At the rear of a plug-in 40 mm fan module, a holder carries the electrical plug and guides it blind into the host. Datum: fan axis, z = 0 at the fan's inlet face, z toward the host, y down.

- Fan face: 40 mm square; peg holes 1.9 mm wide, 2.4 mm deep, at (±17.4, 12.6); screws at (±16, 16) with 5.5 mm heads, seated at z = 3.
- Plug: body 16.4 × 4 mm, centred at (0, 15.8), flange seated at z = 10, tip at z = 18. Sprung ears catch 1.6 mm behind the flange. It floats at least 0.4 mm each way.
- Four 0.9 mm leads leave the fan at (12, 18) and must stay clear of blades 3 mm inside it.
- Host: funnels for 6 × 3 mm guides at (±11.4, 15.8), to be met 7 mm before the plug.
- Bay: 41 mm square, with a floor slot at x = −6.5. The module enters one way up only.
- A light pipe's 2 mm peg, along z at (−16, 10), reaches from z = 20 to 12. The pipe rests at z = 17.8.
- Any plastic V-0; 60 °C; 100,000 a year.

The holder sits in the fan's inlet, so it must block little air. It is a strip only 8.4 mm high along the lower edge. A floor, 1.5 mm thick along z and 1.2 mm square to its slope, is there to keep the leads from the blades. It slopes back by 3.8 mm toward the fan's middle, to let air past.

The plug's two ear pockets, 1.9 mm wide, go right through the floor, as their cores come from the fan's side. They reach 2.1 mm inside the blades' 18.5 mm radius, so through an open pocket a slack lead could drop into the blades. A strip of V-0 polyimide tape, 24 × 6 mm, therefore sticks on the slope's fan side, from y = 17 upward. It covers both pockets there, and the leads still pass below it. It goes on once the leads are threaded, before the holder is screwed to the fan.

PC-ABS V0 in a two-plate mould suits the shape, as every feature draws along z.

The plug's ears snap behind a 1.5 mm wall. The opening leaves at least 0.47 mm of float on each side. Two guide blades reach z = 25, 7 mm ahead of the plug. Over their last 4 mm they taper to 2.6 × 0.6 mm, so they find the funnels even when the module enters off centre.

A rib 2 mm wide and 1.8 mm high runs in the floor slot; upside down, it strikes the bay's mouth. Two pegs locate the holder on the fan, and the screws clamp its 3 mm feet. A tall eye takes the light pipe's peg and ends at z = 17.8.

The part in FreeCAD (millimetres):

```python
"""Connector holder. Its z starts at the fan's inlet face."""

import FreeCAD as App
import Part
from FreeCAD import Vector
from math import radians, tan

FAN = 40
FAN_CORNER = 3.5
HOLE_PITCH, HOLE = 32, 3.5
DRAFT = 0.6
DUCT = 2.4
TUNNEL_AT = (12, 18.05)
TUNNEL_H = 1.9
DOWEL_AT = (17.4, 12.6)
DOWEL_D = 1.8
DOWEL_L = 2
PLAY = 0.2
PIPE_HEEL_D = 4.4
PIPE_BEND_R = 16
PIPE_RUN = 4
PEG_D = 2
PEG_Y = 10
EYE_D = 5.5
HOLDER_H, HOLDER_L, HOLDER_WALL, HOLDER_FOOT, HEAD_ROOM = 8.4, 7, 1.5, 3, 6
BOX_W, BOX_L, RAMP_Y, RAMP_RISE = 26, 10, 17, 3.8  # the floor, with tape over the ears' pockets, keeps the leads from the blades, and slopes to let the air by
GUIDE_X, GUIDE, GUIDE_TIP, GUIDE_L, GUIDE_TAPER = 11.4, (6, 3), (2.6, 0.6), 15, 4  # they meet the host before light pipe and plug
KEY_X, KEY_W, KEY_H = -6.5, 2, 1.8  # runs in a slot of the bay's floor; any other way up it strikes the bay's mouth
PLUG_W = 16.4
PLUG_H = 4
FLOAT = 0.5
PLUG_EAR = 1.3
PLUG_CHAMFER = 0.8
BIG = 100
CORNER = HOLE_PITCH / 2
PLUG_Y = FAN / 2 - HOLDER_H / 2
POCKET_X = (PLUG_W + PLUG_EAR) / 2 + FLOAT


def slope(angle):
    return tan(radians(angle))


def drafted_box(width, depth, height, at):
    """A box that narrows upwards, with the middle of its base at the given point."""
    x, y, inset = width / 2, depth / 2, height * slope(DRAFT)
    box = Part.makeWedge(-x, 0, -y, inset - y, inset - x, x, height, y, y - inset, x - inset)
    box.rotate(Vector(0, 0, 0), Vector(1, 0, 0), 90)
    box.translate(at)
    return box


def rounded_wire(corners, z):
    """Arcs, each given as x, y, radius, start and end angle, joined by straight lines."""
    arcs = [Part.makeCircle(r, Vector(x, y, z), Vector(0, 0, 1), start, end) for x, y, r, start, end in corners]
    edges = []
    for arc, following in zip(arcs, arcs[1:] + arcs[:1]):
        edges += [arc, Part.makeLine(arc.valueAt(arc.LastParameter), following.valueAt(following.FirstParameter))]
    return Part.Wire(edges)


DOWELS = [(i * DOWEL_AT[0], DOWEL_AT[1]) for i in (-1, 1)]


def peg(length):
    pin = Part.makeCylinder(DOWEL_D / 2, length, Vector(0, 0, -length / 2))
    return pin.makeChamfer(PLAY, [edge for edge in pin.Edges if isinstance(edge.Curve, Part.Circle)])


def ramp(lift):
    """What lies on the fan's side of the holder's sloping floor, or of a face that much behind it."""
    top = FAN / 2 - HOLDER_H
    width = drafted_box(BOX_W, BIG, BOX_L, Vector(0, 0, -1))
    profile = [(FAN, -1), (FAN, lift), (RAMP_Y, lift), (top, RAMP_RISE + lift), (top, -1), (FAN, -1)]
    wire = Part.makePolygon([Vector(-FAN, y, z) for y, z in profile])
    return Part.Face(wire).extrude(Vector(2 * FAN, 0, 0)).common(width)


def holder_cores():
    """From the fan's side: a pocket for each ear of the connector, partly over the blades' sweep, and the way in for the leads, outside it."""
    top, bottom = PLUG_Y - PLUG_H / 4 - FLOAT, TUNNEL_AT[1] + TUNNEL_H / 2
    way_in = Part.makeBox(
        TUNNEL_AT[0] + DUCT / 2 - POCKET_X, TUNNEL_H, DUCT, Vector(POCKET_X, TUNNEL_AT[1] - TUNNEL_H / 2, 0)
    )
    pockets = [
        drafted_box(
            TUNNEL_H, bottom - top + PLAY, BOX_L - HOLDER_WALL, Vector(i * POCKET_X, (top - PLAY + bottom) / 2, 0)
        )
        for i in (-1, 1)
    ]
    return way_in.multiFuse(pockets)


def guide():
    shrink = 2 * (GUIDE_L - GUIDE_TAPER) * slope(DRAFT)
    sections = []
    for (length, width), z in (
        (GUIDE, 0),
        ([side - shrink for side in GUIDE], GUIDE_L - GUIDE_TAPER),
        (GUIDE_TIP, GUIDE_L),
    ):
        y = (length - width) / 2
        sections.append(rounded_wire([(0, y, width / 2, 0, 180), (0, -y, width / 2, 180, 360)], z))
    return Part.makeLoft(sections, True, True)


def room_section(width, height, z):
    x, y = width / 2, height / 2
    corners = [(-x, -y), (x, -y), (x, y), (-x, y), (-x, -y)]
    return Part.makePolygon([Vector(i, PLUG_Y + j, z) for i, j in corners])


def outline(inset, z):
    x, y = FAN / 2 - FAN_CORNER, FAN / 2 - FAN_CORNER
    foot_x, foot_y = FAN / 2 - 1, FAN / 2 - HOLDER_H + 1
    return rounded_wire(
        [
            (x, y, FAN_CORNER - inset, 0, 90),
            (-x, y, FAN_CORNER - inset, 90, 180),
            (-foot_x, foot_y, 1 - inset, 180, 270),
            (foot_x, foot_y, 1 - inset, 270, 360),
        ],
        z,
    )


eye_l = PIPE_RUN + PIPE_BEND_R - PIPE_HEEL_D / 2  # the light pipe's foot lands on the eye

room_w, room_h = PLUG_W + 2 * FLOAT - PLAY, PLUG_H + 2 * FLOAT - PLAY
room_growth = 2 * BOX_L * slope(DRAFT)
lead_room = Part.makeLoft(
    [room_section(room_w, room_h, 0), room_section(room_w + room_growth, room_h + room_growth, BOX_L)], True, True
).cut(ramp(HOLDER_WALL))

holder = Part.makeLoft([outline(0, 0), outline(HOLDER_L * slope(DRAFT), HOLDER_L)], True, True)
box = drafted_box(BOX_W + PLAY, HOLDER_H, BOX_L, Vector(0, PLUG_Y, 0))
key = drafted_box(KEY_W, 2 * KEY_H, BOX_L, Vector(KEY_X, FAN / 2, 0))
key_edge = max(key.Edges, key=lambda edge: edge.CenterOfMass.y + edge.CenterOfMass.z)
key = key.makeChamfer(PLUG_CHAMFER, [key_edge])
holder = holder.fuse(box).fuse(key)
for x in (-GUIDE_X, GUIDE_X):
    holder = holder.fuse(guide().translated(Vector(x, PLUG_Y, BOX_L)))
holder = holder.cut(ramp(0)).cut(lead_room).cut(holder_cores())

# eye for the light pipe's peg
eye_at = Vector(-CORNER, PEG_Y, 0)
eye_draft = eye_l * slope(DRAFT)
holder = (
    holder.fuse(Part.makeBox(EYE_D - 1, EYE_D / 2, HOLDER_FOOT, eye_at - Vector((EYE_D - 1) / 2, 0, 0)))
    .fuse(Part.makeCone(EYE_D / 2, EYE_D / 2 - eye_draft, eye_l, eye_at))
    .cut(Part.makeCone(PEG_D / 2, PEG_D / 2 + eye_draft, eye_l, eye_at))
)

screws = [(-CORNER, CORNER), (CORNER, CORNER)]
for x, y in screws:
    head_room = Part.makeCone(
        HEAD_ROOM / 2, HEAD_ROOM / 2 + HOLDER_L * slope(DRAFT), HOLDER_L, Vector(x, y, HOLDER_FOOT)
    )
    holder = holder.cut(head_room).cut(Part.makeCylinder(HOLE / 2, 2 * BOX_L, Vector(x, y, -BOX_L)))

for x, y in DOWELS:
    holder = holder.fuse(peg(2 * DOWEL_L).translated(Vector(x, y, 0)))

result = holder.removeSplitter()
Part.show(result)
```
